The thumb of a prosthetic hand swings across the palm on this part and flexes on its far end. One per hand, 300 a year, under a rubber bellows.

Datum: the swing axis, x along it, z toward the thumb.
- Spindle: 3 mm, pressed in. Room along it: x = 21.9 (a worm wheel) to 35.7 (a bush).
- That wheel drives a 2.47 mm round pin, bonded into your rear face at z = 4.45, 5 mm deep, with up to 290 N.
- Flexion pivot: a 3 mm pin at x = 24.8, z = 21.3, through the thumb's knuckle, 8 mm wide. Its countersunk head, 5.5 mm to the sharp edge, lies flush at −y, and a countersunk M2 screw closes it at +y: 13.8 mm over both.
- A second worm wheel on that pivot must be locked to you by a pin 4.45 mm from it, toward the axis: 2.5 mm square, with a 2 mm round end, reaching 6.3 mm to each side of the middle plane. It carries 550 N.
- Stops, 2° past each end of travel. Swing: a fixed 2 mm pin at 5.5 mm radius, from x = 33, moves from −25° to −100° from your +y. Flexion, 65° to −10° against x: the knuckle has lands 4.9 and 4.4 mm from its pivot.

Two axes at right angles, two keyed pins and four stops must keep their places to each other, so I mill the carrier in one piece from 7075 aluminium and anodise it.

The hub is 8 mm wide and 13.75 mm long, which leaves 0.05 mm of end play before the bush. It widens into a fork with a gap of 8.5 mm, a quarter millimetre beside each of the knuckle's cheeks. The ears are 2.65 mm thick, and the drive pin reaches 2.05 mm into each. Its 550 N, shared by both, presses the smaller hole with 275 / (2.05 × 2) = 67 MPa.

One ear has a broached 2.5 mm square, the other a reamed 2 mm hole. The square stops the pin from turning, and the pin goes in from one side. The bonded pin gets a 2.5 mm hole, 5.5 mm deep.

Horns on the ears meet the knuckle's lands, and two lugs on the hub meet the fixed pin. Metal thus ends both travels if the motor control fails to.

CAD program (FreeCAD, mm):

```python
"""Thumb carrier. Horns on its ears end the thumb's flexion on the knuckle, and lugs on its hub end the rotation on the chassis's stop pin."""

import math
import FreeCAD as App
import Part
from FreeCAD import Vector

DRIVE_PIN_W, DRIVE_PIN_END_D, DRIVE_PIN_R = 2.5, 2.0, 4.45  # across its square, its round end, and its radius on the wheel
PIN_D = 3.0
FORK_REAR = -4.9
FORK_GAP = 8.5
EAR_R = 4.3
EAR_W = 13.4
PIN_HEAD_D = 5.5
SWING_TRAVEL = (25, 100)
THUMB_PIVOT = (24.8, 21.3)
THUMB_TRAVEL = (65, -10)
STOP_PAST, STOP_PIN_D, STOP_PIN_R, STOP_LUG = 2, 2.0, 5.5, (3.2, 6.3)  # metal stops meet this many degrees past each end of travel; a lug's length and reach
THUMB_LAND = (-8.2, -4.4)
CARRIER_X = (21.9, 35.65)


def polar(r, angle):
    return r * math.cos(math.radians(angle)), r * math.sin(math.radians(angle))


def curl(angle):
    """Turns X toward Z, as a finger closes."""
    return App.Rotation(Vector(0, 1, 0), -angle)


PX = Vector(1, 0, 0)
PY = Vector(0, 1, 0)
NY = Vector(0, -1, 0)


def outline(*corners):
    """A face from corners (x, y) and corners with a radius (x, y, r)."""
    points = [Vector(c[0], c[1], 0) for c in corners]
    runs = []
    for i, (corner, p) in enumerate(zip(corners, points)):
        if len(corner) == 3:
            r = corner[2]
            a = (points[i - 1] - p).normalize()
            b = (points[(i + 1) % len(points)] - p).normalize()
            h = a.getAngle(b) / 2
            start, end = p + a * (r / math.tan(h)), p + b * (r / math.tan(h))
            middle = p + (a + b).normalize() * (r / math.sin(h) - r)
            runs.append((start, end, [Part.Arc(start, middle, end).toShape()]))
        else:
            runs.append((p, p, []))
    edges = []
    for a, b in zip(runs, runs[1:] + runs[:1]):
        edges += a[2] + [Part.LineSegment(a[1], b[0]).toShape()]
    return Part.Face(Part.Wire(edges))


def prism(face, axis, start, end):
    """A face drawn in (y, z) or (x, z), run from start to end along X or Y."""
    turn, way = {"X": (App.Rotation(Vector(1, 1, 1), 120), PX), "Y": (App.Rotation(PX, 90), PY)}[axis]
    face.Placement = App.Placement(way * start, turn)
    return face.extrude(way * (end - start))


def block(x0, x1, y0, y1, z0, z1):
    return Part.makeBox(x1 - x0, y1 - y0, z1 - z0, Vector(x0, y0, z0))


def hole(d, at, way, depth, sink=0.0, point=False):
    """A hole from at, with a 90 degree countersink of diameter sink, and the drill's point if it is blind."""
    r = d / 2
    tool = Part.makeCylinder(r, depth, at, way)
    if sink:
        tool = tool.fuse(Part.makeCone(sink / 2, r, sink / 2 - r, at, way))
    if point:
        tool = tool.fuse(Part.makeCone(r, 0, 0.6 * r, at + way * depth, way))
    return tool


def drive_pin_seat(at):
    """A broached square through the fork's +Y ear, and a reamed hole in the other"""
    half = DRIVE_PIN_W / 2
    square = block(at.x - half, at.x + half, at.y, at.y + 8, at.z - half, at.z + half)
    return [square, hole(DRIVE_PIN_END_D, at, NY, 8)]


def on_knuckle(angle, *spots):
    places = [curl(angle - 180).multVec(Vector(a, 0, b)) for a, b in spots]
    return [(THUMB_PIVOT[0] + p.x, THUMB_PIVOT[1] + p.z) for p in places]


(rear, front), (x, r), half, (length, reach) = CARRIER_X, THUMB_PIVOT, EAR_W / 2 + 0.2, STOP_LUG
horns = (on_knuckle(THUMB_TRAVEL[1] - STOP_PAST, (-6.8, -2), (-6.8, THUMB_LAND[1]), (-3, THUMB_LAND[1]))
         + on_knuckle(THUMB_TRAVEL[0] + STOP_PAST, (FORK_REAR, -3), (FORK_REAR, -5.8), (-2.4, -7.2)))
(_, low), (near, _) = polar(STOP_PIN_R, STOP_PAST - SWING_TRAVEL[0]), polar(STOP_PIN_R, -STOP_PAST - SWING_TRAVEL[1])

carrier = prism(outline((rear, -4), (front, -4), (front, 4), (x + EAR_R, 13), (x + EAR_R, r - 3, 3), *horns, (x - EAR_R, r - 2), (x - EAR_R, 15), (rear, 9)), "Y", -half, half)
carrier = carrier.common(prism(outline((-4, -4), (4, -4, 3), (4, 7), (half, 13), (half, 30), (-half, 30), (-half, 13), (-4, 7)), "X", 15, 40))
carrier = carrier.multiFuse([block(front - length, front, 3, reach, low + STOP_PIN_D / 2, 2),
                             block(front - length, front, -4, near - STOP_PIN_D / 2, -reach, -3)]).removeSplitter()

tools = [
    block(15, 40, -FORK_GAP / 2, FORK_GAP / 2, r - 6.3, 30),
    hole(PIN_D, Vector(rear, 0, 0), PX, front - rear, sink=PIN_D + 0.6),
    hole(DRIVE_PIN_W - 0.2, Vector(rear, 0, DRIVE_PIN_R), PX, 6.2, point=True),
    hole(DRIVE_PIN_W, Vector(rear, 0, DRIVE_PIN_R), PX, 5.5),
]
for s in (-1, 1):
    tools.append(hole(PIN_D, Vector(x, s * half, r), Vector(0, -s, 0), 4, sink=4.6 if s > 0 else PIN_HEAD_D + 0.1))
tools += drive_pin_seat(Vector(x, 0, r - DRIVE_PIN_R))
for tool in tools:
    carrier = carrier.cut(tool)

result = carrier.removeSplitter()
Part.show(result)
```
